- Base of a tracked pool cleaner; 40,000 a year, in chlorinated water.
- Datum: mid-width, midway between axles; y rearward, z up, pool floor at z = −2 mm.
- Brush-shaft bushes, 12 mm outside: y −130, z 50. Cross-shaft bushes, 10 mm outside: y 98.5, z 56. Fixed 10 mm rear axle: y 130, z 56.
- Left wheel's bush starts at x 116.2. A wrap spring, 15.1 mm bore, grips the chassis round the axle from x 108.
- Two idler sleeves, 8 mm bore, on the left from x 105.1: y −104.6, z 64.7 and y −104.4, z 48.4. A jammed brush loads each tooth with 82 N.
- Tracks start at x ±105.
- Motor block: four screws at x ±52, y 42 and 82, seated at z 14.
- Water enters a basket, underside z 20, through a 130 × 25 mm slot, y −52 to −27. A sleeve in the basket's floor fits over the duct round that slot, 0.12 mm clear all round. Suction can press the basket down with 140 N.
- A 2 mm rubber strip hangs at y −18.
- Side plates are screwed on at x ±112, y −64 and 56, z 57. The lower shell is screwed on at x ±45, y −109, z 121 and at x ±89.5, y 38, z 104; the rear cover, from below, at x ±70, y 157, z 80.
- Two drain walls, 2.5 mm thick, slide in from above at y 139.

All the axles must keep their distances, so one moulding holds them. PP suits it because it takes up almost no water.

The floor is 3 mm thick. The flanks stand at x ±101, 4 mm inside the tracks. Slides form each flank with its bosses and bores. The bores are 0.08 mm under the bushes and the axle, for a press fit.

The left axle boss ends at x 116.1, which leaves 0.1 mm before the wheel's bush, so the spring's wire can't drop into the gap. The boss tapers from 16 mm and stays larger than the spring's bore, so the spring grips.

The idlers run on 8 mm posts. Collars and a raised pad at their feet spread the load of a jammed brush into the thin flank.

A duct rises round the inlet to z 40. Behind it, five slots in a ridge let the rubber strip be held by tabs. Four ribs between them end at z 19, 1 mm under the basket, and share its 140 N at 35 N each.

CAD program (build123d, mm):

```python
"""Chassis."""

import math
from build123d import *

SIDES = (1, -1)
FAR = 260  # beyond every piece
WALL = 2.5
SHUT = 0.05
DRAFT = math.tan(math.radians(1))
FINE_DRAFT = math.tan(math.radians(0.6))
BODY_SCREW = (4.2, 16, 8, 3.4, 3.3)
FOOT_SCREW = (4.2, 13, 8, 3.4, 3.3)
COVER_SCREW = (3.5, 13, 6.6, 2.9, 2.7)
FRONT_AXLE, REAR_AXLE = (-130, 50), (130, 56)
AXLE_D, JOURNAL_D = 10, 8
SQUEEZE = 0.08
SHOULDER_X = 116
PLATE_HOLES = [(-64, 57), (56, 57)]
PLATE_BOSS_X = 112
MODULE = 1.5
PINION_TEETH = 14
REAR_TEETH = 56
BRUSH_MODULE, FRONT_TEETH, IDLER_TEETH, SUN_TEETH = 1.25, 60, 13, 28
WHEEL_GEAR_X = 105.3
IDLER_SLEEVE = (8, 9, 8.5)  # bore, outside, length
IDLER_SEAT_X, IDLER_COLLAR_R, IDLER_PAD = WHEEL_GEAR_X - 0.2, 6, (20, 1.4)  # pad on the flank: radius, height
CROSS_AXLE = (REAR_AXLE[0] - MODULE * (REAR_TEETH - PINION_TEETH) / 2, REAR_AXLE[1])
OUTER_IDLER_BEARING = 30
AXLE_BOSS_X = (SHOULDER_X + 0.1, SHOULDER_X - 0.1)
CHASSIS_X, FLANK_INSIDE, CHASSIS_WALL, FLOOR_Z = 101, 98.9, 3, 14
CHEEK_R, FLANK_R, TAIL_R, TAIL_SEAM_Z = 44, 51, 48, 51
CROSS_SEAT_X, BRUSH_SEAT_X = 104.25, 103.4  # where the bushes' flanges seat; a coil spring on the cross shaft takes up its end float, and the brush shaft has 1.8
INLET = (65, -52, -27, 40)  # half width, front, back, top
LIP_Y, LIP_HALF, LIP_T = -18, 85, 2  # suction lip
LIP_GROOVE_Z, LIP_RIDGE_Z = 13, 16.2  # it stands in a groove under a ridge of the floor
LIP_TABS, LIP_TAB = (-72, -36, 0, 36, 72), (6, 0.8, 3)  # its tabs are pulled through that ridge: half width, barb, height of the head
BASKET_RESTS, REST_GAP = [(a + b) / 2 for a, b in zip(LIP_TABS, LIP_TABS[1:])], 1  # the pump draws a dirty basket down by this gap, onto ribs between those tabs
DRAIN_X, DRAIN_Y, DRAIN_HALF, DRAIN_TOP, DRAIN_T = 53.75, 139, 43.95, 100.2, 2.5
HOOD_SCREWS, SILL_SCREWS = (45, -109), (89.5, 38)
TAIL_SCREWS = (70, 157, 80)
HOOD_RIBS = (-40, 0, 40)
APRON_SLOTS = (-65, -39, -13, 13, 39, 65)
GUARDS = [(-132, -105, 105, 112), (64, 98, 116, 115)]  # tabs over the stretched tracks: y, y, z, x
BLOCK_FEET = [(x, y) for x in (-52, 52) for y in (42, 82)]
AXLE_BUSH, BRUSH_BUSH = (JOURNAL_D, 10, 7.5, 15), (AXLE_D, 12, 7, 18)  # bore, outside, length, flange
BASKET_Z = (20, 240)
SILL_Z, HOOD_Z = 104, 121
SILL = [(-170, 97, 0), (-147, 116), (-122, HOOD_Z, 0), (-102, HOOD_Z, 0), (-88, 120), (-72, 105), (-48, SILL_Z, 0)]
NOSE_Y = -166
APRON_Z = 91
APRON = [(NOSE_Y + 3.4, 102), (NOSE_Y, 100), (NOSE_Y - 5, APRON_Z + 1), (NOSE_Y - 2.8, APRON_Z - 0.2)]
ARCH_BACK = -124


def both(half):
    """The right half of an outline, and its mirror image."""
    return [*half, *[(-p[0], *p[1:]) for p in reversed(half) if p[0]]]


def inset(points, by):
    """An outline moved inward, with mitred corners."""
    flat = [Vector(*p[:2]) for p in points]
    hand = math.copysign(1, sum(a.cross(b).Z for a, b in zip(flat, flat[1:] + flat[:1])))
    moved = []
    for k, p in enumerate(points):
        a, b = (Vector(0, 0, hand).cross(d.normalized()) for d in (flat[k] - flat[k - 1], flat[(k + 1) % len(flat)] - flat[k]))
        q = flat[k] + (a + b) * (by / (1 + a.dot(b)))
        moved.append((q.X, q.Y, *p[2:]))
    return moved


def raised(line, by):
    return [(p[0], p[1] + by, *p[2:]) for p in line]


def sharp(points):
    return [(*p, 0)[:3] for p in points]


def polar(r, degrees, centre=(0, 0)):
    return centre[0] + r * math.cos(math.radians(degrees)), centre[1] + r * math.sin(math.radians(degrees))


def outline(points, plane=Plane.XY):
    """A closed wire. Among corners (u, v, blend), eased over that length, a point (u, v) pulls the run between two of them into a curve."""
    if all(len(p) == 2 for p in points):
        points = sharp(points)
    at = [plane.from_local_coords(p[:2]) for p in points]
    count, corners, edges = len(at), [k for k, p in enumerate(points) if len(p) == 3], []

    def eased(k, way):
        return at[k] + (at[(k + way) % count] - at[k]).normalized() * points[k][2]

    for k, j in zip(corners, corners[1:] + corners[:1]):
        pulls = [at[i % count] for i in range(k + 1, j if j > k else j + count)]
        edges.append(Edge.make_bezier(eased(k, 1), *pulls, eased(j, -1)) if pulls else Edge.make_line(eased(k, 1), eased(j, -1)))
        if points[j][2]:
            edges.append(Edge.make_bezier(eased(j, -1), at[j], eased(j, 1)))
    return Wire(edges)


def at_x(x):
    return Plane.YZ.offset(x)


def at_y(y):
    return Plane.XZ.offset(-y)


def at_z(z):
    return Plane.XY.offset(z)


def spot(x, y):
    return Plane((x, y, 0))


def axle(y, z, side=1):
    """A plane at the middle of the robot whose normal points out along an axle."""
    return Plane((0, y, z), x_dir=(0, 1, 0), z_dir=(side, 0, 0))


def across(points, x0=-FAR, x1=FAR):
    """A side view (y, z) extruded along x."""
    return Solid.extrude(Face(outline(points, at_x(x0))), (x1 - x0, 0, 0))


def along(points, y0, y1):
    """A front view (x, z) extruded along y."""
    return Solid.extrude(Face(outline(points, at_y(y0))), (0, y1 - y0, 0))


def upright(points, z0, z1, draft=0.0):
    """A plan (x, y) extruded from z0 to z1; with draft it narrows on the way."""
    if not draft:
        return Solid.extrude(Face(outline(points, at_z(z0))), (0, 0, z1 - z0))
    return Solid.make_loft([outline(points, at_z(z0)), outline(inset(points, draft * abs(z1 - z0)), at_z(z1))], True)


def block(x0, x1, y0, y1, z0, z1):
    (x0, x1), (y0, y1), (z0, z1) = sorted((x0, x1)), sorted((y0, y1)), sorted((z0, z1))
    return Solid.make_box(x1 - x0, y1 - y0, z1 - z0, Plane((x0, y0, z0)))


def rib(x0, x1, y0, y1, z0, z1):
    """A drafted block that narrows from z0 to z1."""
    return upright([(x0, y0), (x1, y0), (x1, y1), (x0, y1)], z0, z1, DRAFT)


def frame(half, y0, y1, corner, z, grow=0.0):
    """A level rectangle with round corners, centred across the robot."""
    with BuildSketch(Plane((0, (y0 + y1) / 2, z))) as plan:
        RectangleRounded(2 * (half + grow), y1 - y0 + 2 * grow, corner + grow)
    return plan.sketch.face().outer_wire()


def tub(size, z0, z1, grow=0.0, draft=DRAFT):
    """A round-cornered box (half width, front, back, corner) that narrows from z0 to z1."""
    return Solid.make_loft([frame(*size, z0, grow), frame(*size, z1, grow - draft * abs(z1 - z0))], True)


def turned(profile, plane=Plane.XY):
    """A half section (r, z) revolved about the plane's normal."""
    return Solid.revolve(Face(outline(profile, Plane.XZ)), 360, Axis.Z).moved(plane.location)


def peg(r, z0, z1, plane=Plane.XY, draft=0.0):
    """A round pin or hole from z0 to z1; with draft it narrows on the way."""
    return turned([(0, z0), (r, z0), (r - draft * abs(z1 - z0), z1), (0, z1)], plane)


def bore(d, z0, z1, plane=Plane.XY, lead=0.4, draft=0.0):
    """A hole from z0 to z1 with a lead-in at z0; with draft it has its size halfway."""
    way, lean = math.copysign(lead, z1 - z0), draft * abs(z1 - z0) / 2
    return turned([(0, z0 - way), (d / 2 + lean + 2 * lead, z0 - way), (d / 2 + lean, z0 + way), (d / 2 - lean, z1), (0, z1)], plane)


def pilot(screw_size, z0, z1, plane):
    """The cored hole in which a screw forms its thread."""
    return bore(screw_size[4], z0, z1, plane, 0.3, FINE_DRAFT)


def pair(shape):
    return [shape, shape.mirror(Plane.YZ)]


def tub_side(grow):
    """Side view of the room above the brush hood, the floor and the round tail."""
    y, z = REAR_AXLE
    reach = y + TAIL_R - CHASSIS_WALL
    room = [*raised(SILL[:4], -SHUT), (-74, 112), (-72, 80, 0), (-68.5, FLOOR_Z, 3), (y + 15, FLOOR_Z, 6), (reach - 3, 24), (reach, TAIL_SEAM_Z + 1, 0),
            (reach + 1, 200, 0), (SILL[0][0], 200, 0)]
    return inset(room, -grow)


def inlet(grow, top):
    half, y0, y1, _ = INLET
    return tub((half, y0, y1, 3), FLOOR_Z - 8, top, grow)


def pillar(side, depth):
    """It stands against a flank, hollow from below, and carries a screw of the lower shell."""
    x, y = SILL_SCREWS
    plan = inset([(side * (x - 7.4), y - 7.8, 6), (side * (CHASSIS_X - 0.5), y - 7.8, 0), (side * (CHASSIS_X - 0.5), y + 7.8, 0), (side * (x - 7.4), y + 7.8, 6)], depth)
    return upright([(u, v, max(0, blend - depth)) for u, v, blend in plan], FLOOR_Z - 1 - 2 * depth, SILL_Z - 17 - depth, FINE_DRAFT)


def tail_well(side, depth):
    x, y, head = TAIL_SCREWS
    return peg(6 + depth, 5, head - WALL + depth, spot(side * x, y), DRAFT)


def idler_axles():
    """The idler that runs in the front wheel's ring, and the one between it and the brush's gear."""
    outer_r, inner_r = BRUSH_MODULE * (FRONT_TEETH - IDLER_TEETH) / 2, BRUSH_MODULE * (SUN_TEETH + IDLER_TEETH) / 2
    spread = math.degrees(math.acos((outer_r ** 2 + inner_r ** 2 - (BRUSH_MODULE * IDLER_TEETH) ** 2) / (2 * outer_r * inner_r)))
    return polar(outer_r, OUTER_IDLER_BEARING, FRONT_AXLE), polar(inner_r, OUTER_IDLER_BEARING - spread, FRONT_AXLE)


def over_floor():
    """All that lies above the middle of hood, floor and tail."""
    ahead = across([(NOSE_Y + 1.5, 100), (APRON[2][0] + 0.3, APRON[2][1] - 0.16), (NOSE_Y - 30, APRON[2][1] - 0.16), (NOSE_Y - 30, 190), (NOSE_Y + 1.5, 190)])
    return (across(tub_side(CHASSIS_WALL / 2)) + ahead + block(-FAR, FAR, 170, FAR, TAIL_SEAM_Z - 0.1, 190)).solid()


def between_flanks():
    """The room between the chassis' side walls: the tub, which widens upward, and what lies under it, which widens downward."""
    room = over_floor()
    low, high = FLANK_INSIDE - FINE_DRAFT * (HOOD_Z + 40), FLANK_INSIDE + FINE_DRAFT * (160 - HOOD_Z)
    return [room & along(both([(low, -40), (high, 160)]), -FAR, FAR),
            along(both([(FLANK_INSIDE + 40 * FINE_DRAFT, -40), (FLANK_INSIDE - 160 * FINE_DRAFT, 160)]), -FAR, FAR) - room]


under = FLOOR_Z - CHASSIS_WALL
top = SILL_Z - SHUT
hump = GUARDS[1][2] + WALL
side_view = [(NOSE_Y - 4, FRONT_AXLE[1] + 10, 0), (FRONT_AXLE[0], under, 0), (REAR_AXLE[0], under, 0), (REAR_AXLE[0], top, 0), (122, 106, 0), (104, hump, 3),
             (66, hump, 3), (53, top, 2), *raised(SILL, -SHUT)[::-1]]
extent = across([(NOSE_Y, 0), (FAR, 0), (FAR, TAIL_SEAM_Z), (0, TAIL_SEAM_Z), (0, 150), (NOSE_Y, 150)])
inner = FLANK_INSIDE
with BuildPart() as chassis:
    add(across(side_view, 95, CHASSIS_X) & block(0, FAR, NOSE_Y, FAR, 0, 150))
    add(across([*APRON[:3], (NOSE_Y + 1, FRONT_AXLE[1] + 22), (NOSE_Y + 5, FRONT_AXLE[1] + 22)], 95, CHASSIS_X))
    add([peg(CHEEK_R, 95, CHASSIS_X, axle(*FRONT_AXLE)), peg(FLANK_R, 95, CHASSIS_X, axle(*REAR_AXLE))])
    for room in (*between_flanks(), block(0, FAR, -FAR, FAR, 0, under)):
        add(room, mode=Mode.SUBTRACT)
    add([peg(9, CHASSIS_X - 1, BRUSH_SEAT_X, axle(*FRONT_AXLE)), peg(7.8, CHASSIS_X - 1, CROSS_SEAT_X, axle(*CROSS_AXLE))])
    add([peg(3.7, CHASSIS_X - 1, PLATE_BOSS_X, axle(*at), DRAFT) for at in PLATE_HOLES])
    for y0, y1, z, x in GUARDS:
        add(upright([(CHASSIS_X - 1, y0 - 3, 0), (x, y0, 3), (x, y1, 3), (CHASSIS_X - 1, y1 + 3, 0)], z, z + WALL - 0.3))
    add([bore(BRUSH_BUSH[1] - SQUEEZE, BRUSH_SEAT_X, 94, axle(*FRONT_AXLE)), bore(AXLE_BUSH[1] - SQUEEZE, CROSS_SEAT_X, 94, axle(*CROSS_AXLE))], mode=Mode.SUBTRACT)
    add([pilot(COVER_SCREW, PLATE_BOSS_X, CHASSIS_X - 1, axle(*at)) for at in PLATE_HOLES], mode=Mode.SUBTRACT)
    mirror(about=Plane.YZ)
    for s, end in zip(SIDES, AXLE_BOSS_X):
        add(peg(8, CHASSIS_X - 1, end, axle(*REAR_AXLE, s), DRAFT))
        add(bore(AXLE_D - SQUEEZE, end, 94, axle(*REAR_AXLE, s)), mode=Mode.SUBTRACT)
    # hood, floor and tail in one sweep
    add((across(tub_side(CHASSIS_WALL), -inner - 0.5, inner + 0.5) - across(tub_side(0))) & extent)
    for x in HOOD_RIBS:
        add((across(tub_side(1), x - 0.8, x + 0.8) - across(tub_side(-0.9))) & block(-FAR, FAR, -158, ARCH_BACK - 3, 0, 150))
    add(across(APRON, -inner - 0.5, inner + 0.5) - [rib(x - 1.7, x + 1.7, -FAR, NOSE_Y + 2.5, APRON_Z - 1, APRON_Z + 7.5) for x in APRON_SLOTS])
    # inlet duct, the groove for the suction lip, the basket's rests, and the pier and guides for the drain walls
    add(inlet(2, INLET[3]) & block(-FAR, FAR, -FAR, FAR, under + 1, 150))
    add(rib(-LIP_HALF - 2, LIP_HALF + 2, LIP_Y - 3, LIP_Y + 3, FLOOR_Z - 0.5, LIP_RIDGE_Z))
    add([rib(x - 1, x + 1, LIP_Y - 2.5, LIP_Y + 2.5, LIP_RIDGE_Z - 0.5, BASKET_Z[0] - REST_GAP) for x in BASKET_RESTS])
    nip = LIP_Y - 0.45 * LIP_T, LIP_Y + 0.45 * LIP_T
    add([block(-LIP_HALF - 0.1, LIP_HALF + 0.1, *nip, under - 1, LIP_GROOVE_Z),
         *[rib(x - LIP_TAB[0] - 0.1, x + LIP_TAB[0] + 0.1, *nip, LIP_GROOVE_Z, LIP_RIDGE_Z + 1) for x in LIP_TABS]], mode=Mode.SUBTRACT)
    pier = DRAIN_X - DRAIN_HALF - 0.1
    add(upright(both([(pier, DRAIN_Y - 1.7), (pier, DRAIN_Y + 1.7)]), FLOOR_Z - 0.5, DRAIN_TOP, FINE_DRAFT))
    for y in (DRAIN_Y - DRAIN_T / 2 - 1.2, DRAIN_Y + DRAIN_T / 2 + 1.2):
        for x0, x1 in ((pier + 2, pier + 7), (inner - 6, inner + 0.5)):
            add(pair(upright([(x0, y - 1.05), (x1, y - 1.05), (x1, y + 1.05), (x0, y + 1.05)], FLOOR_Z, FLOOR_Z + 24, FINE_DRAFT)))
    add([peg(6.6, FLOOR_Z - 0.5, FLOOR_Z + 2.5, spot(*at), 3 * DRAFT) - peg(4.6, FLOOR_Z, FLOOR_Z + 3, spot(*at), -8 * DRAFT) for at in BLOCK_FEET])
    for s in SIDES:
        add([pillar(s, 0), peg(4.3, SILL_Z, SILL_Z - 18, spot(s * SILL_SCREWS[0], SILL_SCREWS[1]), -DRAFT)])
        add(peg(4.4, HOOD_Z - 1, HOOD_Z - 17, spot(s * HOOD_SCREWS[0], HOOD_SCREWS[1]), DRAFT))
        add(tail_well(s, 2.3) & across(tub_side(1.5)))
        add([pillar(s, 2.2), tail_well(s, 0)], mode=Mode.SUBTRACT)
        add([pilot(BODY_SCREW, z, z - 15, spot(s * x, y)) for (x, y), z in ((HOOD_SCREWS, HOOD_Z), (SILL_SCREWS, SILL_Z))], mode=Mode.SUBTRACT)
        add(peg(2.3, 70, 90, spot(s * TAIL_SCREWS[0], TAIL_SCREWS[1])), mode=Mode.SUBTRACT)
    add([inlet(0, INLET[3] + 1), *[peg(2.3, under - 1, FLOOR_Z + 1, spot(*at)) for at in BLOCK_FEET]], mode=Mode.SUBTRACT)
    # the idlers' posts, on collars and a pad that carry a jammed brush
    post_end = IDLER_SEAT_X + IDLER_SLEEVE[2] - 0.2
    pad = peg(IDLER_PAD[0], CHASSIS_X - 1, CHASSIS_X + IDLER_PAD[1], axle(*[(a + b) / 2 for a, b in zip(*idler_axles())]), 10 * DRAFT)
    add(pad - peg(8, 0, FAR, axle(*FRONT_AXLE)))
    for at in idler_axles():
        add([peg(IDLER_COLLAR_R, CHASSIS_X, IDLER_SEAT_X, axle(*at), DRAFT), peg(IDLER_SLEEVE[0] / 2, IDLER_SEAT_X, post_end, axle(*at), FINE_DRAFT)])
        add(pilot(FOOT_SCREW, post_end, CHASSIS_X, axle(*at)), mode=Mode.SUBTRACT)

result = chassis.part
```
